When one battery module is lowered onto another, their earths must join at least 1.5 mm of travel before the 400 V bus does. This is the upper module's earth contact.

It is held in a plastic tower. Measure z from the tower's upper face, down toward the lower module. The hole is 6.0 mm wide at z = 0, narrows by 0.6° a side and ends at z = 7.5. A retaining plate lies at z = -1, with a 5.9 mm hole. A 6 mm² stranded earth wire comes from above.

The socket below opens at z = 10.2 and has its floor at z = 20.7. It is made for a 4 mm pin, and its sprung mouth is bored to 3.9 mm. The bus pins touch identical sockets with metal that begins to grip at z = 14.2.

The contact carries current only in a fault, and must still be sound after years at -10 to 50 °C. Annual quantity: 60,000.

Length does the main job here. The pin reaches z = 18, and its tip tapers from 4 to 2.4 mm over the last 2 mm. It is 3.9 mm thick at z = 16.1, so it grips 1.9 mm before the bus pins. The tip still stays 2.7 mm clear of the socket's floor.

I choose pure copper for its conductivity. All steps lie on one axis, so the pin is cold headed from wire without chips, then silver plated to keep the contact's resistance low. The 4 mm shank has 12.6 mm² of copper, twice the wire's section, so it isn't the weak point in a fault.

The seat has the hole's own taper and is 0.04 mm thicker, so it grips over its length when pressed in. A 7.5 mm collar, 1 mm thick, fills the space between tower and plate and takes the push of mating. Behind it, a 5.5 mm barrel holds a cup, 3.6 mm wide and 5.5 mm deep, for the soldered wire.

The model, in OpenSCAD:

```openscad
// Earth pin. Here z runs up from the plane where the modules meet:
// the tower's upper face is at z = 29, and the pin's tip at z = 11.

$fn = 96;
eps = 0.01;

PRESS = 0.04;
PLUG_FACE = 21;
TUBE_DRAFT = 0.6;
CAVITY_TOP = PLUG_FACE + 0.5;
TOWER_TOP = 29;

// Diameters of the contact, and the depth of its solder cup
PIN = 4;
SEAT = 6;
COLLAR = 7.5;
BARREL = 5.5;
WIRE = 3.6;
CUP = 5.5;

EARTH_TIP = 11;
CONTACT_COLLAR_T = 1;
BARREL_L = 8;
PIN_LAND = 6.7;

// Half section of a contact from the end of its seat: collar and solder cup.
function contact_tail(seat_end) = [
    [(SEAT + PRESS) / 2, seat_end],
    [COLLAR / 2, seat_end],
    [COLLAR / 2, seat_end + CONTACT_COLLAR_T],
    [BARREL / 2, seat_end + CONTACT_COLLAR_T],
    [BARREL / 2, seat_end + BARREL_L]
];

function pin_contour(tip) =
    let (pin = PIN / 2, seat = (SEAT + PRESS) / 2, lead = pin)
    concat(
        [
            [pin - 0.4 * lead, tip],
            [pin, tip + lead],
            [pin, CAVITY_TOP],
            [seat - 0.3, CAVITY_TOP],
            [seat - PIN_LAND * tan(TUBE_DRAFT), TOWER_TOP - PIN_LAND]
        ],
        contact_tail(TOWER_TOP)
    );

// A round contact, hollow for its wire.
module contact(contour) {
    tip = contour[0][1];
    end = contour[len(contour) - 1][1];
    difference() {
        rotate_extrude()
            polygon(concat([[0, tip]], contour, [[0, end]]));
        translate([0, 0, end - CUP])
            cylinder(d = WIRE, h = CUP + eps);
    }
}

contact(pin_contour(EARTH_TIP));
```
